Where a robot's shoulder turns on its cast base, a red ring shows people the moving seam, holds the dust seal and carries the zero mark. The base ends in a flat face with a spigot 159.94 mm in diameter and 6 mm high; at the back, 3 mm above that face, the spigot has a 2 mm pin hole. The shoulder, 172 mm across, turns with its underside 21 mm above the same face and needs a 1 mm gap. A bought lip seal, with a case 166 mm outside, 162 mm inside and 1.7 mm deep, must be pressed in so that its lip touches the shoulder. From the case's back to the shoulder it needs 3.5 mm, give or take 0.6 mm. The shoulder has a notch 4 mm wide that points to the front at zero. Only knocks and the seal load the part. 200 a year.

The gap sets the height: 21 less 1 is 20 mm. Outside, the ring is 172 mm, flush with the shoulder. The bore is 160 mm, a close fit on the spigot for a bonded joint. That leaves a wall of 6 mm, so I turn it from 6061 tube and save the core that a solid bar would waste.

The top has a rebate of 166 mm for the seal, 2.5 mm deep: the seal's 3.5 mm less the gap of 1 mm. It can be cut in the same chucking as the bore, so the seal runs true to the base. Outside the seal 3 mm of wall remains. The zero notch is 4 mm wide and 8 mm long but only 1.5 mm deep, because at 3 mm it would break into the seal's seat.

The notch is only worth something if the ring can't creep, so a 2 mm hole at the back, 3 mm up, takes a pin into the spigot. The glue holds the ring and the pin sets its angle. It is painted red before it is glued on, with the bore and the seal's seat masked: the bore has only 0.03 mm of play a side, less than a coat of paint.

CAD program (OpenSCAD, mm):

```openscad
// Red ring J1.

$fn = 360;
eps = 0.01;

J1_D = 172;
LEAD = 0.5;  // lead-in chamfer
DUST_SEAT = 166;  // rebate for the lip seal in the seam
DUST_L = 2.5;
MARK_D = 4;
MARK_L = 8;
MARK_DEEP = 1.5;
RING_H = 20;
RING1_BORE = 160;
RING1_SPIGOT = 6;
RING_PIN = [2, 8];  // diameter and length of the pin that keys the ring to the spigot

RING1_PROFILE = [
    [J1_D, RING_H, 0.3],
    [J1_D, 0, 0.3],
    [RING1_BORE, 0, LEAD],
    [RING1_BORE, RING_H - DUST_L],
    [DUST_SEAT, RING_H - DUST_L],
    [DUST_SEAT, RING_H, 0.3]
];

// Radius and z of a half section given as [diameter, z], or [diameter, z, chamfer] where the corner is broken.
function chamfered(corners) =
    let (n = len(corners), points = [for (c = corners) [c[0] / 2, c[1]]])
    [for (k = [0 : n - 1])
        let (p = points[k], sides = [points[(k + n - 1) % n], points[(k + 1) % n]])
        each len(corners[k]) > 2
            ? [for (q = sides) p + (q - p) / norm(q - p) * corners[k][2]]
            : [p]];

// A notch in the rim of the seam, on the -y side.
module zero_mark() {
    translate([0, -((J1_D + MARK_D) / 2 - MARK_DEEP), RING_H - MARK_L])
        cylinder(d = MARK_D, h = MARK_L + eps);
}

// A hole toward the axis, from the outside of the ring.
module key_hole() {
    translate([0, J1_D / 2 + eps, RING1_SPIGOT / 2])
        rotate([90, 0, 0])
            cylinder(d = RING_PIN[0], h = RING_PIN[1] + eps);
}

module red_ring() {
    difference() {
        rotate_extrude()
            polygon(chamfered(RING1_PROFILE));
        zero_mark();
        key_hole();
    }
}

red_ring();
```
